- Rear cover of a shallow box under a robot's load deck. It also carries the rear camera, an infrared lamp and a cable socket.
- Datum: box centre line and the deck's tilt axis; x across, y forward, z up.
- The box's rear face lies at y = -240 and runs from x = -170 to 170 and z = -33 to 73, where the deck pan begins. Its lower corners have 8 mm radii.
- From x = -40 to 40 a cable way is cut through that face and the box's upper rim, from z = 40 up to the deck pan.
- M4 threads in that face: x = ±80 and ±162 at z = -26, and x = ±162 at z = 22.
- Above z = 33 another box stands 5 mm behind that face.
- Camera at (18, -4): a 20 mm lens, and M3 screws at ±24 across and ±13 in height that pass through from outside. They also clamp a pod with a window, 58 x 42 mm, over the lens on the cover's outside.
- Socket with an M22 thread at (-138, 7); lamp with an M16 thread at (-35, -8).
- Hands touch the edges when cables are plugged.
- Rain and sand; 100 a year.

Since the neighbouring box leaves 5 mm above z = 33, the cover has to be thin and flat there. I take 2 mm 5052-H32, laser-cut, which leaves a 3 mm gap. All six screws sit at or below z = 22, where a driver can reach them. The upper edge is then held only by the sheet's stiffness and its sealant; that seam needs a water test.

The plate is 340 x 105.5 mm and stops 0.5 mm short of the deck pan, so it can't jam against it. But at the cable way the box has no upper rim, so there this gap alone would be a slit of 80 x 0.5 mm straight into the box. I fill it with a bead of silicone sealant between plate and pan. The bead is 100 mm long: it runs on 10 mm past each end of the slit, to join the sealant between plate and box. It is pressed in from behind once the box hangs under the pan, and before the neighbouring box goes on. The water test must cover it too. Its lower corners follow the box's 8 mm radii.

The camera gets a 24 mm hole, 2 mm clear round the lens, with four 3.4 mm holes beside it. The pod covers all five and lies on sealant, to keep out rain and sand. Socket and lamp have holes of 22.3 and 16.3 mm and clamp with their own nuts. The outline and corners are broken by 0.3 mm for the sake of hands.

CAD program (CadQuery, mm):

```python
"""Rear module plate."""

import cadquery as cq


def grid(xs, ys, centre=(0, 0)):
    return [(centre[0] + x, centre[1] + y) for x in xs for y in ys]


def both(*values):
    return [s * v for v in values for s in (-1, 1)]


PAN_BOTTOM = 73
REAR_MODULE, REAR_MODULE_Y = (-170, 170, -33, PAN_BOTTOM), (-240, -190)
REAR_PLATE_SCREWS = grid((-162, -80, 80, 162), (-26,)) + grid(both(162), (22,))
REAR_POD_AT = (18, -4)
POD_SCREWS = grid(both(24), both(13), REAR_POD_AT)
REAR_SOCKET_AT, REAR_LAMP_AT = (-138, 7), (-35, -8)
CLEARANCE = {3: 3.4, 4: 4.5, 5: 5.5, 6: 6.6, 8: 9, 10: 11}
EDGE_BREAK = 0.3  # on cut edges that a hand meets

y = REAR_MODULE_Y[0]
x0, x1, z0 = REAR_MODULE[:3]
z1 = PAN_BOTTOM - 0.5  # at the cable way, silicone fills the gap under the deck pan

plate = (
    cq.Workplane("XZ", origin=(0, y, 0))
    .center((x0 + x1) / 2, (z0 + z1) / 2)
    .rect(x1 - x0, z1 - z0)
    .extrude(2)
    .edges("|Y")
    .fillet(8)
    .faces("|Y")
    .edges()
    .chamfer(EDGE_BREAK)
)

result = (
    plate.faces("<Y")
    .workplane(origin=(0, 0, 0))
    .pushPoints(REAR_PLATE_SCREWS)
    .hole(CLEARANCE[4])
    .pushPoints([REAR_POD_AT])
    .hole(24)
    .pushPoints(POD_SCREWS)
    .hole(CLEARANCE[3])
    .pushPoints([REAR_SOCKET_AT])
    .hole(22.3)
    .pushPoints([REAR_LAMP_AT])
    .hole(16.3)
)
```
